Two round ports in the sides of a robot's flameproof steel housing give access to a fuse and a converter. Design the cover that closes them.

- The port is a steel ring, 134 mm across, with a 96 mm bore 26 mm long. Its face has an O-ring groove from 100 to 108 mm and six M5 threads on a 116 mm circle.
- Cover and bore together must form a cylindrical flame path of at least 25 mm, without chamfers, at about 0.1 mm of play on the diameter.
- The unit inside stands 53 mm behind the ring's face.
- Test pressure is 1.2 MPa from inside.
- Outdoors, -20 to 40 °C, IP65. Nothing should stick out to catch on pipework.
- It must come off with hand tools after years in the rain.
- 200 a year.

A round spigot makes the flame path, so the cover is a turned piece, in aluminium 6061-T6 to keep it light in the hand.

The spigot is 95.9 mm across and 27 mm long. Past the chamfers, 25.5 mm of it run in the bore. It is hollowed to 88 mm, which saves weight and still ends 26 mm short of the unit behind.

The disc is 130 mm across and 7 mm thick. Taken as simply supported at the screws, it sees 1.24 × 1.2 × 58² / 7² = 102 MPa, against a yield of 240. Each screw carries about 1.8 kN. The six M5 heads are countersunk flush.

Two notches, 2 mm deep behind the lower rim, let a screwdriver lift a stuck cover without touching the joint. At -20 °C the aluminium shrinks about 0.04 mm more than the steel ring, which the type test has to include.

CAD program (CadQuery, mm):

```python
"""Port cover."""

import cadquery as cq

CLEAR = {3: 3.4, 4: 4.5, 5: 5.5, 6: 6.6, 8: 9, 10: 11}  # ISO 273 clearance holes
LEAD = 0.5  # lead-in chamfers
SPIGOT_PLAY = 0.1
FLAME_PATH = 25
PORT_D = 134
PORT_BORE = 96
PORT_PCD = 116
PORT_T = 7
PORT_SPIGOT = FLAME_PATH + 2
PRY_W, PRY_DEPTH, PRY_IN = 10, 2, 6  # notches behind a cover's lower rim

d, spigot = PORT_D - 4, PORT_BORE - SPIGOT_PLAY
cover = (
    cq.Workplane("XZ")
    .polyline(
        [
            (0, 0),
            (88 / 2, 0),
            (88 / 2, -PORT_SPIGOT),
            (spigot / 2 - 1, -PORT_SPIGOT),
            (spigot / 2, -PORT_SPIGOT + 1),
            (spigot / 2, 0),
            (d / 2, 0),
            (d / 2, PORT_T - LEAD),
            (d / 2 - LEAD, PORT_T),
            (0, PORT_T),
        ]
    )
    .close()
    .revolve(360, (0, 0), (0, 1))
)

# For ISO 10642 heads.
cover = (
    cover.faces(">Z")
    .workplane(origin=(0, 0, PORT_T))
    .polarArray(PORT_PCD / 2, 90, 360, 6)
    .cskHole(CLEAR[5], 2.24 * 5, 90)
)

pry_notches = (
    cq.Workplane("XY")
    .polarArray(d / 2 - PRY_IN + PRY_W, 240, 60, 2)
    .slot2D(2 * PRY_W, PRY_W)
    .extrude(PRY_DEPTH)
)

result = cover.cut(pry_notches)
```
